M3 pan head screws hang in a vibrating track with their heads, 5.6 across and 2.4 high, on its running edges. This part keeps them from hopping out or climbing over each other. From the track's centre line and running edge: the track's right flank is 3.7 out, and M3 clamping screws pass through it 17 below the edge. Along the track those screws stand at -25 and 25, a separator block begins at -44, and rotating brushes start at 95. From -32 to 32 the track's carrier juts out below the flank, with its top 22 below the edge. Screws that lie across the track must be stopped where the brushes can reach them. Output is 300 feeders a year, one in each.

An angle does both jobs: one leg lies on the track's flank under the clamping screws that are already there, and the other reaches over the heads. I laser-cut and bend it from 1.5 mm 304.

The underside is 2.7 mm above the running edge, so a hanging head has 0.3 mm of air. It can slide but cannot lift out or ride over its neighbour. The upper leg reaches 5 mm past the centre line and so covers the whole head.

A gap of 0.3 mm is finer than a bend can be trusted for. The two openings are therefore slots, 3.4 wide and 5.4 high, and the gap is set with a feeler before the screws are tightened. The lower leg ends 0.5 mm above the carrier, so the strip can go down by that much; upwards the slots give 1.2 mm.

The strip is 136 mm long. Its rear end stands 1 mm before the brushes, so a lying screw stops against it just where it is swept off. The front end stays 2 mm from the separator.

The part in build123d (millimetres):

```python
"""Hold down strip. The track's centre line is at x = 0, its running edge at z = 160, and the middle between the clamping screws at y = 118; the brushes lie towards +y."""

from functools import cache
from build123d import *

PANEL_T = 1.5
TRACK_TOP = 160
TRACK_LOW = 138
TRACK_GAP = 3.4
TRACK_T = 2
VIBRATOR_Y = 118
HOLD_DOWN_Y = (76, 212)
CUT = Mode.SUBTRACT
UP = (0, 0, 1)
LEFT = (-1, 0, 0)
RIGHT = (1, 0, 0)
BACK = (0, 1, 0)


def grid(us, vs):
    return [(u, v) for u in us for v in vs]


def both(u):
    return (-u, u)


def spots(way, level, points):
    """Places on a face that looks along way; points are its two other coordinates."""
    k = [abs(w) for w in way].index(1)
    return [Plane((*p[:k], level, *p[k:]), x_dir=BACK if k == 0 else RIGHT, z_dir=way).location for p in points]


def outline(points):
    """A closed sketch through (u, v) or (u, v, corner radius)."""
    with BuildSketch(mode=Mode.PRIVATE) as sketch:
        Polygon(*[p[:2] for p in points], align=None)
        for p in points:
            if len(p) > 2 and p[2]:
                fillet(sketch.vertices().sort_by_distance((p[0], p[1], 0))[0], p[2])
    return sketch.sketch


def folded(line, t):
    """The section of sheet t thick about its middle line; inside radius t unless a corner gives its own."""
    way = [(Vector(b[:2]) - Vector(a[:2])).normalized() for a, b in zip(line, line[1:])]
    sides = {1: [], -1: []}
    for p, a, b in zip(line, way[:1] + way, way + way[-1:]):
        out = Vector(-a.Y - b.Y, a.X + b.X) * (t / 2 / (1 + a.dot(b)))
        turn, inner = a.cross(b).Z, p[2] if len(p) > 2 else t
        for s, side in sides.items():
            side.append((p[0] + s * out.X, p[1] + s * out.Y, 0 if abs(turn) < 1e-6 else inner + t * (s * turn < 0)))
    return sides[1] + sides[-1][::-1]


def prism(axis, points, start, end, mode=Mode.ADD):
    plane, way = {"x": (Plane.YZ, RIGHT), "y": (Plane.XZ, BACK), "z": (Plane.XY, UP)}[axis]
    extrude(Pos(Vector(way) * start) * (plane * outline(points)), amount=end - start, dir=way, mode=mode)


def windows(places, width, height, r, depth):
    with BuildSketch(mode=Mode.PRIVATE) as sketch:
        if 2 * r < min(width, height):
            RectangleRounded(width, height, r)
        else:
            SlotOverall(max(width, height), min(width, height), rotation=90 * (height > width))
    extrude([place * sketch.face() for place in places], amount=-depth, mode=CUT)


TRACK_SCREW_YZ = grid([VIBRATOR_Y + b for b in both(25)], [TRACK_LOW + 5])
TRACK_SLOT = (3.4, 5.4, 1.7)  # upright, to set the strip's height


@cache
def make_hold_down_strip():  # 0.3 above the screws' heads; lying screws stop at its end, where the rotating brushes sweep them off
    x, z = TRACK_GAP / 2 + TRACK_T, TRACK_TOP + 2.4 + 0.3 + PANEL_T / 2
    with BuildPart() as strip:
        prism("y", folded([(x + PANEL_T / 2, TRACK_LOW + 0.5), (x + PANEL_T / 2, z), (-5, z)], PANEL_T), *HOLD_DOWN_Y)
        windows(spots(LEFT, x, TRACK_SCREW_YZ), *TRACK_SLOT, PANEL_T)
    return strip.part


result = make_hold_down_strip()
```
